Background: a submarine model dives with two small wings, one each side of its sail, fixed to a common cross shaft. Four wings are needed a year, and one design must serve both sides.

Requirements, measured from the shaft's axis and the sail's centre plane:

- Scaled shape: a symmetrical foil. At 15 mm span it reaches 52 mm ahead and 112 mm behind the axis and is 19 mm thick. At the tip, 228 mm out, it reaches 16 and 72 mm and is 10 mm thick.
- Shaft: 12 mm across up to 40 mm out, then an end 9.98 mm across, reaching 85 mm out, with a 4 mm cross hole at 68 mm.
- The sail's flank lies 19 mm out at 50 mm ahead of the axis, 37 mm at the axis and 49.5 mm at 114 mm behind. The wing swings ±25° without touching.
- Lift of 45 N at 2 m/s. The actuator can put 11 N m on one wing if it jams.
- Fresh water.

The section is symmetrical, so the same wing fits either side when turned over. I mill it from aluminium plate on both faces and anodise it. A printed plastic wing would leave only thin plastic round the shaft.

The shaft bore is the tight spot. It is 10 mm across and ends 87 mm from the sail's centre plane, where the foil is about 16 mm thick, leaving 3 mm of metal on each side. At the cross pin the walls are 3.4 mm. If 11 N m falls on one wing, the pin presses on them with about 820 N, or 60 MPa, which this alloy carries.

The root is cut to a curve that follows the sail, with a gap from about 3.3 mm at the trailing edge to 6.6 mm at the nose. That keeps the leak past the root small and still lets the wing swing. The trailing edge is left 1.2 mm thick so that it survives milling and handling.

The model, in build123d:

```python
"""Sail plane, stood on end: from the shaft's axis and the sail's centre plane, X runs ahead and Z out along the span."""

import math
from build123d import *

PLANE_ROWS = [(15, 52, -112, 19), (228, 16, -72, 10)]  # span, leading edge, trailing edge, thickness
PLANE_ROOT = [(54, 24), (0, 42), (-114, 52)]
PLANE_SHAFT_END = 85
PLANE_SEAT_D = 10
PLANE_PIN_Y = 68
BLADE_EDGE, BLADE_PIN_D = 1.2, 4
UP = (Align.CENTER, Align.CENTER, Align.MIN)
DOWN = (Align.CENTER, Align.CENTER, Align.MAX)


def holes(d, spots, z0, z1):
    """Holes along Z between two heights, in the part being built."""
    with Locations(*[(x, y, min(z0, z1)) for x, y in spots]):
        Cylinder(d / 2, abs(z1 - z0), align=UP, mode=Mode.SUBTRACT)


def bore(d, depth, *mouths, above=0):
    """Holes that go down from the planes given, in the part being built."""
    with Locations(*[mouth.location * Location((0, 0, above), (0, 0, 35)) for mouth in mouths]):
        Cylinder(d / 2, depth + above, align=DOWN, mode=Mode.SUBTRACT)


def facing(at, way):
    return Plane(at, z_dir=way)


def blunt_section(points):
    return Face(Wire([Edge.make_spline(points, parameters=list(range(len(points)))), Edge.make_line(points[-1], points[0])]))


def foil(span, nose, tail, thickness, edge=BLADE_EDGE):
    """A NACA four-digit section across Z, with a blunt trailing edge."""
    points = []
    for k in range(-14, 15):
        s = (k / 14) ** 2
        half = 5 * (thickness - 0.3 * edge) * (0.2969 * s**0.5 - 0.126 * s - 0.3516 * s**2 + 0.2843 * s**3 - 0.1036 * s**4) + s * edge / 2
        points.append(Vector(nose + (tail - nose) * s, math.copysign(half, k), span))
    return blunt_section(points)


def blade_form(rows):
    return loft([foil(*row) for row in rows], ruled=True, mode=Mode.PRIVATE)


with BuildPart() as part:
    add(blade_form(PLANE_ROWS))
    with BuildSketch(Plane.XZ):  # the root follows the sail's flank
        with BuildLine():
            Spline(*PLANE_ROOT)
            Polyline(PLANE_ROOT[-1], (PLANE_ROOT[-1][0], 0), (PLANE_ROOT[0][0], 0), PLANE_ROOT[0])
        make_face()
    extrude(amount=20, both=True, mode=Mode.SUBTRACT)
    holes(PLANE_SEAT_D, [(0, 0)], 0, PLANE_SHAFT_END + 2)
    bore(BLADE_PIN_D, 30, facing((0, 15, PLANE_PIN_Y), (0, 1, 0)))

result = part.part
```
